Four posts hang a battery tray under a drone's body; the payload is bolted on below the tray at the same four points.
- Distance between the body's underside and the tray's upper face: 47.5 mm.
- From above, an M3 screw enters 4 mm.
- From below, an M3 stud enters 4.5 mm.
- The battery's side is 5 mm from the post's axis, and the battery slides past when it is changed.
- Tray, battery and payload pull with 75 N in a hard landing, shared by the four.
- Outdoor use, 1,200 a year, as light as is sensible.

Each post sees only 19 N of pull, so the threads and the battery set its size, not strength. I turn it from 5 mm 6061 bar. That leaves 1 mm of wall round an M3 thread and 2.5 mm of air to the passing battery.

Both ends have the same blind thread, 5.5 mm deep in a 7 mm hole, which takes the 4.5 mm stud without bottoming. The post can then go in either way up. The middle stays solid: drilling through 47.5 mm would save less than half a gram and need a long, thin drill. The section round the thread is 12.6 mm², so the landing load gives 1.5 MPa. The two end faces are cut square to 47.5 mm, because they set the tray level, and their edges are broken by 0.2 mm.

The model, in FreeCAD:

```python
"""Tray post."""

import math
import FreeCAD as App
import Part
from FreeCAD import Vector

CEILING_Z = 220  # lower face of the top plate
PLATE_T = 2
TRAY_T = 1.5
BODY_GAP = 26  # between the plates
FLOOR_Z = CEILING_Z - BODY_GAP
BELLY_Z = FLOOR_Z - PLATE_T
TAP_DRILL = {2: 1.6, 3: 2.5, 4: 3.3}
M3_BLIND = (5.5, 7)  # depth of thread and of drill
TRAY_Z = 143
TRAY_POST_D = 5
TRAY_POST_L = BELLY_Z - TRAY_Z - TRAY_T


def tapped(size, depths):
    """A blind tapped hole from z = 0 downward: thread, tap drill and its point."""
    thread, drill = depths
    core = TAP_DRILL[size] / 2
    point = core * math.tan(math.radians(20))
    hole = Part.makeCylinder(size / 2, thread, Vector(0, 0, -thread))
    bore = Part.makeCylinder(core, drill - thread, Vector(0, 0, -drill))
    tip = Part.makeCone(0, core, point, Vector(0, 0, -drill - point))
    return hole.multiFuse([bore, tip]).removeSplitter()


diameter = TRAY_POST_D
length = TRAY_POST_L
depths = M3_BLIND

body = Part.makeCylinder(diameter / 2, length)
body = body.makeChamfer(0.2, [e for e in body.Edges if isinstance(e.Curve, Part.Circle)])
hole = tapped(3, depths)
body = body.cut(hole.translated(Vector(0, 0, length)))
body = body.cut(hole.rotated(Vector(0, 0, 0), Vector(1, 0, 0), 180))

result = body
Part.show(result)
```
